This part holds one middle castor of a wheeled standing aid out to the side of its frame. Take the castor's stem axis as datum, x outward, z up from the castor's mounting face.

- Castor: M10 stem from below; its swivel head, 32 mm across, bears on the underside. The wheel touches the floor up to 26 mm from the axis, in any direction.
- Frame: two upright steel plates, 5 mm thick, at y −29 to −24 and y 24 to 29. Their top edges lie at z 0, from x −109 to −63.
- A footplate shell passes above. Stay below z 12, and lower at the outer end: past x 15 the shell curves down, to about z 10.5 at x 17.

Worst case, user and machine rest on the two middle castors alone: 1,340 N, so 670 N on each. It lives in a shower room with soap and hosing. We need 800 a year.

The part is a cantilever. With the wheel turned outward, the load stands 63 + 26 = 89 mm beyond the ends of the frame's plates, which makes 670 × 89 = 60 Nm.

I cut it from 10 mm 304 stainless, weld it along both upright plates and powder coat it. At 62 mm wide it overhangs each plate by 2 mm, which leaves a ledge for the weld. A 56 × 26 mm window takes out weight between them. The two 18 mm legs left beside it see about 100 MPa, under half of yield.

Ten millimetres also gives the M10 stem one diameter of thread, tapped straight into the plate, so no nut stands up under the footplate. Outward the plate tapers to a 17 mm radius round the stem, just enough to cover the swivel head. Left square, the top edge of this tip would pass less than 0.5 mm from the footplate shell, too little for a welded frame and a moulding. A 2 mm chamfer round the tip opens the gap to about 1.7 mm.

The part in CadQuery (millimetres):

```python
"""Castor plate."""

import math
import cadquery as cq

PLATE = 5
HEAVY = 10
RUNNER_X = 121
MIDDLE_CASTOR = (232, 123)
GUSSET_YS = (94, 147)
TIP_R, TIP_CHAMFER = 17, 2
CORNER_R = 4
SHOULDER_X = -60


def polar(x, y, radius, degrees):
    """The point at an angle on the circle (x, y, radius)."""
    return (x + radius * math.cos(math.radians(degrees)), y + radius * math.sin(math.radians(degrees)))


def tip_chamfer():
    """What is cut from the top edge of the tip, under the footplate's shell; it ends at x = 4, where the tip's arc meets the flanks."""
    low, high = HEAVY - TIP_CHAMFER - 1, TIP_CHAMFER + 2
    block = cq.Workplane("XY", origin=(4, 0, low)).box(16, 40, high, centered=(False, True, False))
    cone = cq.Solid.makeCone(TIP_R + 1, TIP_R + 1 - high, high, cq.Vector(0, 0, low), cq.Vector(0, 0, 1))
    return block.cut(cq.Workplane(obj=cone))


reach, half = RUNNER_X + 5 - MIDDLE_CASTOR[0], (GUSSET_YS[1] + PLATE - GUSSET_YS[0]) / 2 + 2
end_x, shoulder_y = reach - CORNER_R, half - CORNER_R

# The direction square to the upper flank, which touches both the shoulder's arc and the tip's
flank = math.degrees(
    math.acos((CORNER_R - TIP_R) / math.hypot(SHOULDER_X, shoulder_y)) - math.atan2(shoulder_y, -SHOULDER_X)
)
middle = (flank + 90) / 2

plate = (
    cq.Workplane("XY")
    .moveTo(end_x, -half)
    .lineTo(SHOULDER_X, -half)
    .threePointArc(
        polar(SHOULDER_X, -shoulder_y, CORNER_R, -middle),
        polar(SHOULDER_X, -shoulder_y, CORNER_R, -flank),
    )
    .lineTo(*polar(0, 0, TIP_R, -flank))
    .threePointArc((TIP_R, 0), polar(0, 0, TIP_R, flank))
    .lineTo(*polar(SHOULDER_X, shoulder_y, CORNER_R, flank))
    .threePointArc(
        polar(SHOULDER_X, shoulder_y, CORNER_R, middle),
        (SHOULDER_X, half),
    )
    .lineTo(end_x, half)
    .close()
    .extrude(HEAVY)
    .edges("|Z and <X")
    .fillet(CORNER_R)
)

hole = cq.Workplane("XY").circle(10 / 2).extrude(HEAVY)
window = cq.Workplane("XY").center(-66, 0).rect(56, 26).extrude(HEAVY).edges("|Z").fillet(8)

result = plate.cut(hole).cut(window).cut(tip_chamfer())
```
